- Job: inside the hull of a small tracked vehicle, it holds the idler wheel's axle and slides with it to tension the track.
- Datum: the axle's axis, and the hull wall's greased inner face.
- The axle comes through a slot in the 2 mm wall and ends in an M5 stud, 8 mm long. Outside the wall it has a flange 28 mm across.
- Travel: 4 mm forward and 8 mm back.
- An M3 adjusting screw runs along the travel, 6.6 mm above the axle and 4.15 mm in from the wall.
- The front bulkhead is 25 mm ahead of the axle before adjustment. The screw's lock nut stands 4 mm out from it and is 6.4 mm across.
- Load: 73 N backward on the wheel, 71.5 mm outside the wall.
- Melt water. 20 a year.

The wheel's pull tries to cock the axle in its slot. The screw holds against it 4.15 mm inside the 2 mm wall, so the arm is 71.5 + 2 + 4.15 = 77.65 mm: 73 N × 77.65 mm = 5.7 Nm. The axle's flange presses on the wall 14 mm behind the axis, and this block has to press on the inside, as far ahead as it can.

It therefore has a toe that reaches 20 mm forward. Over 34 mm the wall feels 167 N; a plain block ending at 10 mm would make that 236 N, and slide less easily. The toe's top is only 2 mm above the axis, so it passes under the lock nut, and at the forward end it stops 1 mm short of the bulkhead.

The outline is laser-cut from 8 mm 6061 plate, as thick as the stud is long. Two tapped holes finish it: M5 across, and M3 through the 20 mm body, with 2.6 mm of metal between them.

CAD program (CadQuery, mm):

```python
"""Tensioner block. Lies along y about the idler's axle; forward is -y, and x = 0 is the middle of its thickness, 4.15 mm in from the wall. Its toe and the axle's wide flange take the track's pull far apart on the greased wall, so that it doesn't cock."""

import math
import cadquery as cq

PITCH = 11.5
SPROCKET_TEETH = 18
BELT_T = 1
BELT_R = SPROCKET_TEETH * PITCH / (2 * math.pi)
CLEAT_H = 10
AXLE_Z = CLEAT_H + BELT_T / 2 + BELT_R
BLOCK_T = 8
ADJUSTER_Z = 50
BLOCK_L, BLOCK_TOE = 20, 10

half = BLOCK_L / 2
part = (
    cq.Workplane("YZ")
    .polyline([(-half - BLOCK_TOE, -6), (half, -6), (half, 11), (-half, 11), (-half, 2), (-half - BLOCK_TOE, 2)])
    .close()
    .extrude(BLOCK_T / 2, both=True)
    .copyWorkplane(cq.Workplane("YZ", origin=(BLOCK_T / 2, 0, 0)))
    .hole(5)
    .copyWorkplane(cq.Workplane("XZ", origin=(0, -half, ADJUSTER_Z - AXLE_Z)))
    .hole(3, BLOCK_L)
)

result = part
```
